- First bone of the little finger on a poseable display hand. It turns on the palm and carries the next bone.
- Datum: palm pin centre; z along the finger, pins along x, bending toward +y.
- Palm end: 5.8 mm pin in a fork with a 10.1 mm slot, floor 8.2 behind the pin, square cheeks 15.2 deep ending 5.5 past it. A stop rib on the floor, 4 wide and centred at x = −1.3, reaches in to R5.1 and spans 123° to 173° from straight.
- Travel: −7° to 90°. The rib ends it at −7°; at 90° the finger lands on a ledge of the palm, 10.1 wide, 7.25 behind the pin and 11.5 to 14 out toward +y. A 5.5 × 2.5 O-ring on the pin holds the pose.
- Far end: 4.8 mm pin at z = 36.5, with a 1 mm long teardrop head. The next bone's tongue is 9.6 wide, R6.5, with a stop groove 5.2 wide, centred at x = −1, that goes down to R4.2 and spans 33° to 180° from straight; its shoulders start 11 from that pin. It also turns −7° to 90°.
- Load: 20 N, 42 mm beyond the far pin.
- 30 a year, used indoors.

A 20 N push puts 20 × 78.5 = 1.57 N m on the palm joint, so the stop shapes the tongue.

It is solid PLA, printed lying on its palm side so that layers run along the finger. The tongue is 9.6 mm wide and R7.25, which clears the slot's floor by 0.95. Its groove is 4.6 wide and goes down to R4.8. Against the rib it bears 1,570/6.2 = 250 N on 4 × 2.15 mm, about 29 MPa.

The O-ring's gland, 9.5 mm across and 2.6 deep, lies beside the groove behind a 1.2 wall. It is drilled and the eye reamed to 6, so that print scatter matters less to the grip.

The shoulders start 11.5 mm out. The cheeks' square corners reach 9.4 from the pin, so they swing clear. At the far end two 2.55 mm cheeks hold the 4.8 pin in a reamed 5 mm bore, notched for its bonded head, with a rib between them for the next stop.

CAD program (build123d, mm):

```python
"""Little root link."""

import math
from typing import NamedTuple
from build123d import *

LINK_W, TONGUE_W = 15.2, 9.6
EDGE_R = (LINK_W - TONGUE_W) / 2
ROOT_T = 14.5
CHEEK_LAP = 0.8  # the square cheeks begin this far behind the slot's floor
PIN_BORE = 5
ROOT_BORE = 6
SIDE_PLAY = 0.25  # on each side of a tongue
SWING_PLAY = 0.3  # round whatever swings past a wall
SLOT_W = TONGUE_W + 2 * SIDE_PLAY
LEAD_IN, BORE_LEAD_IN = 0.5, 0.3  # on forks; on bores
DRILL_POINT = 118  # leaves the floor of each O-ring's gland
RIB_SPAN, GROOVE_WALL = 50, 1.2
SPRING_BACK = 7
KEY_L = 1


class Brake(NamedTuple):
    """The O-ring of one kind of joint, and its gland."""
    inside: float
    cord: float
    gland: float
    depth: float  # of the gland's wall


# Slip torque at a friction of 0.6, and on a pin printed 0.25 under; then the most that the weight asks, with a 20 g load
ROOT_BRAKE = Brake(5.5, 2.5, 9.5, 2.6)  # 0.09 and 0.06 N m; 0.03 N m
DIGIT_BRAKE = Brake(4.6, 2, 7.8, 2)  # 0.046 and 0.026 N m; 0.013 N m


class Hinge(NamedTuple):
    """One kind of digit joint. Lengths run from the pin; angles from straight, toward the palm side."""
    floor: float  # back to the slot's floor
    past: float  # on to the cheeks' ends
    shoulder: float  # on to the next link's shoulders
    travel: tuple
    hub: float  # out to the bottom of the stop groove
    brake: Brake
    bore: float = PIN_BORE
    rib_end: float = 180 - SPRING_BACK
    overrun: float = 0  # how far the groove runs on where a ledge, not the rib, ends the bend
    slot: float = SLOT_W


KNUCKLE = Hinge(8.2, 5.5, 11.5, (-SPRING_BACK, 90), 4.8, ROOT_BRAKE, ROOT_BORE, overrun=5)
FINGER_CENTRE = Hinge(7.4, 4.5, 11, (-SPRING_BACK, 90), 4.2, DIGIT_BRAKE)
FINGER_END = Hinge(6.8, 4.5, 10, (-SPRING_BACK, 70), 4, DIGIT_BRAKE)
FINGER_HINGES = (KNUCKLE, FINGER_CENTRE, FINGER_END)


class Digit(NamedTuple):
    mount: Location  # its first pin, from the middle of the wrist pin
    lengths: tuple  # pin to pin, pin to pin, pin to the centre of the tip
    pose: tuple  # how far each joint stands bent
    hinges: tuple = FINGER_HINGES


KNUCKLE_PITCH = 20
SHORT_TIP = 20.5
LITTLE = Digit(Pos(-1.5 * KNUCKLE_PITCH, 0, 78.5) * Rot(Y=-15), (36.5, 21.5, SHORT_TIP), (18, 26, 12))
HANGING = (Align.CENTER, Align.CENTER, Align.MAX)


def polar(radius, angle):
    """A point of a side profile (y, z), at an angle from straight ahead toward the palm side."""
    return radius * math.sin(math.radians(angle)), radius * math.cos(math.radians(angle))


def sector(inner, outer, start, end):
    """Part of a ring round a pin, as a side profile."""
    half = (start + end) / 2
    with BuildSketch(Plane.YZ) as profile:
        with BuildLine():
            ThreePointArc(polar(inner, start), polar(inner, half), polar(inner, end))
            Line(polar(inner, end), polar(outer, end))
            ThreePointArc(polar(outer, end), polar(outer, half), polar(outer, start))
            Line(polar(outer, start), polar(inner, start))
        make_face()
    return profile.sketch


def teardrop(radius, plane):
    """A circle with a point toward the back of the hand, which prints without support."""
    with BuildSketch(plane) as profile:
        with BuildLine():
            ThreePointArc(polar(radius, -45), (radius, 0), polar(radius, 225))
            Polyline(polar(radius, 225), (-radius * math.sqrt(2), 0), polar(radius, -45))
        make_face()
    return profile.sketch


def mirrored(half):
    """The corners of an outline that is symmetric about its sketch's upright axis, from those of one half."""
    return [*half, *[(-across, up) for across, up in reversed(half)]]


def eye(bore, width):
    """A round bore for a pin, with a lead-in at both ends."""
    radius, end = bore / 2, width / 2
    half = [(end, 0), (end, radius + BORE_LEAD_IN), (end - BORE_LEAD_IN, radius)]
    with BuildPart() as bored:
        with BuildSketch():
            Polygon(*mirrored(half), align=None)
        revolve(axis=Axis.X)
    return bored.part


def pin_seats(bore, width):
    """The bore through both cheeks. At each outer face it is a teardrop, the notch for a pin's head."""
    with BuildPart() as seats:
        add(eye(bore, width))
        for start in (-width / 2, width / 2 - KEY_L):
            extrude(teardrop(bore / 2, Plane.YZ.offset(start)), amount=KEY_L, dir=(1, 0, 0))
    return seats.part


def gland(brake, width):
    """The counterbore for an O-ring in the +x side of a tongue, with a lead-in."""
    radius, face = brake.gland / 2, width / 2
    point = face - brake.depth - radius / math.tan(math.radians(DRILL_POINT / 2))
    with BuildPart() as bored:
        with BuildSketch():
            Polygon((point, 0), (face, 0), (face, radius + BORE_LEAD_IN), (face - BORE_LEAD_IN, radius),
                    (face - brake.depth, radius), align=None)
        revolve(axis=Axis.X)
    return bored.part


def slot(width, floor, past, depth):
    """The gap between two cheeks, flared at its mouth."""
    with BuildPart() as gap:
        with BuildSketch(Plane.XZ):
            Polygon(*mirrored([(width / 2, -floor), (width / 2, past - LEAD_IN), (width / 2 + LEAD_IN, past)]), align=None)
        extrude(amount=depth / 2, both=True)
    return gap.part


def stop_track(hinge, profile, play=0):
    """A side profile, drawn across the part of the tongue that the gland leaves free."""
    with BuildPart() as track:
        extrude(Pos(X=-hinge.brake.depth / 2) * profile, amount=(TONGUE_W - hinge.brake.depth) / 2 - GROOVE_WALL - play, both=True)
    return track.part


def fork(hinge, width, thickness, back):
    """Two square cheeks round a pin at the origin, on a block that reaches back, with the stop rib between them."""
    rib = sector(hinge.hub + SWING_PLAY, thickness, hinge.rib_end - RIB_SPAN, hinge.rib_end)
    with BuildPart() as gap:
        add(slot(hinge.slot, hinge.floor, hinge.past, thickness))
        add(stop_track(hinge, rib, SWING_PLAY), mode=Mode.SUBTRACT)
    with BuildPart() as cheeks:
        with Locations((0, 0, hinge.past)):
            Box(width, thickness, hinge.past + back, align=HANGING)
        add(gap.part, mode=Mode.SUBTRACT)
    return cheeks.part


def link(thickness, length, near, far=None):
    """A round-ended tongue, a shank with rounded edges, and at the far end a fork or the roll of a fingertip."""
    shank_end = length - far.floor - CHEEK_LAP if far else length
    with BuildPart() as part:
        # Tongue
        with BuildSketch(Plane.YZ):
            Circle(thickness / 2)
            Rectangle(thickness, near.shoulder, align=(Align.CENTER, Align.MIN))
        extrude(amount=TONGUE_W / 2, both=True)
        # Stop groove, as long as the rib and the travel together
        groove = sector(near.hub, thickness, near.rib_end - RIB_SPAN - near.travel[1] - near.overrun, near.rib_end - near.travel[0])
        add(stop_track(near, groove), mode=Mode.SUBTRACT)
        # Eye and gland
        add(eye(near.bore, TONGUE_W), mode=Mode.SUBTRACT)
        add(gland(near.brake, TONGUE_W), mode=Mode.SUBTRACT)
        # Shank
        with BuildSketch(Plane.XY.offset(near.shoulder)):
            RectangleRounded(LINK_W, thickness, EDGE_R)
        extrude(amount=shank_end - near.shoulder)
        # Fork or tip
        with Locations((0, 0, length)):
            if far:
                add(fork(far, LINK_W, thickness, far.floor + CHEEK_LAP))
                add(pin_seats(far.bore, LINK_W), mode=Mode.SUBTRACT)
            else:
                Cylinder(thickness / 2, LINK_W, rotation=(0, 90, 0))
    return part.part


digit = LITTLE

result = link(ROOT_T, digit.lengths[0], *digit.hinges[:2])
```
